The last gear before a robot's tool flange sits on the input shaft of the flange's reducer.

- Datum: the apex, where its axis crosses the driving shaft at 90°.
- It meshes with an equal straight bevel gear of module 2.5, 18 teeth, 9 mm face and 20°.
- It carries 32 N·m at peak and turns at up to 2,570 rpm in grease.
- Its 15 mm shaft runs from 18 mm to a shoulder at 45 mm, 23.9 mm across. A 5 mm key, 2 mm proud, lies at 19 to 44 mm.
- The reducer's carrier, which turns far more slowly, has its face at 46 mm; the shoulder stands 1 mm out of it.
- The housing's bore round the gear is 54 mm.
- Make 300 a year.

With the carrier's face only 1 mm behind the shaft's shoulder, the back of this gear needs care. The body is 28 mm across and stops at 44 mm, 2 mm from the carrier. A 22 mm nose, 1 mm long, goes on alone to meet the shoulder. The gear is located there and cannot rub on the slower carrier.

Over the tips it measures 47.8 mm, about 3 mm clear of the housing all round. The bore is 15 mm with a keyway along its whole length, which leaves 3.9 mm of wall in the body. An M4 set screw at 35 mm keeps the gear from moving toward the apex.

The peak force at the middle of the teeth is 32 / 0.0193 = 1,660 N. That gives 1,660 / (9 × 2.15 × 0.34), about 250 MPa at the root, so I choose 16MnCr5 and case-harden it. The piece is turned, its teeth are milled gap by gap, and the bore is ground after hardening.

The part in CadQuery (millimetres):

```python
"""Small mitre gear."""

import math
import cadquery as cq

MODULE = 2.5
TEETH = 18
FACE = 9
SHAFT = 15
KEY_WIDTH, KEY_DEPTH = 5, 2.3  # width, depth in hub (DIN 6885)
BACKLASH = 0.06  # of the module
PRESSURE = math.radians(20)
PITCH_RADIUS = MODULE * TEETH / 2


def half_tooth(module, teeth, radius):
    """Half the angle that an involute tooth takes up at this radius."""
    pitch = module * teeth / 2
    roll = math.acos(min(1, pitch * math.cos(PRESSURE) / radius))
    return (math.pi / 2 - BACKLASH) * module / 2 / pitch + math.tan(PRESSURE) - PRESSURE - math.tan(roll) + roll


def on_cone(height, inner=False):
    """(r, z) of a point so high over the pitch cone, at the outer or the inner end of the teeth."""
    shrink = 1 - inner * FACE / (PITCH_RADIUS * math.sqrt(2))
    return (PITCH_RADIUS + height / math.sqrt(2)) * shrink, (PITCH_RADIUS - height / math.sqrt(2)) * shrink


def mitre_gap():
    """Corners of the gap between two teeth at their outer end; its flanks run straight to the apex."""
    virtual, side = TEETH * math.sqrt(2), []
    for height in (1.2, 0.6, 0, -0.6, -1.2):
        radius = MODULE * (virtual / 2 + height)
        angle = math.pi / virtual - half_tooth(MODULE, virtual, radius)
        r, z = on_cone(radius * math.cos(angle) - MODULE * virtual / 2)
        side.append(cq.Vector(r, radius * math.sin(angle), z))
    return side + [cq.Vector(p.x, -p.y, p.z) for p in side[::-1]]


# blank, with its apex at the origin
front, heel = on_cone(-1.5 * MODULE, True), on_cone(-1.5 * MODULE)
back = [(14, 44), (11, 44), (11, 45), (SHAFT / 2, 45)]
profile = [
    (SHAFT / 2, front[1]),
    front,
    on_cone(0.8 * MODULE, True),
    on_cone(0.8 * MODULE),
    heel,
    (14, heel[1]),
    *back,
]
part = cq.Workplane("XZ").polyline(profile).close().revolve(360, (0, 0, 0), (0, 1, 0))

# teeth
gap = cq.Solid.makeLoft(
    [cq.Wire.makePolygon([p * size for p in mitre_gap()], close=True) for size in (0.65, 1.1)],
    True,
)
for i in range(TEETH):
    part = part.cut(cq.Workplane(obj=gap.rotate((0, 0, 0), (0, 0, 1), (i + 0.5) * 360 / TEETH)))

# hub keyway
part = part.cut(
    cq.Workplane("XY").box(SHAFT / 2 + KEY_DEPTH, KEY_WIDTH, 46, centered=(False, True, False))
)

# M4 set screw
part = part.cut(cq.Workplane("XZ", origin=(0, 14, 35)).circle(4 / 2).extrude(7.5))

result = part
```
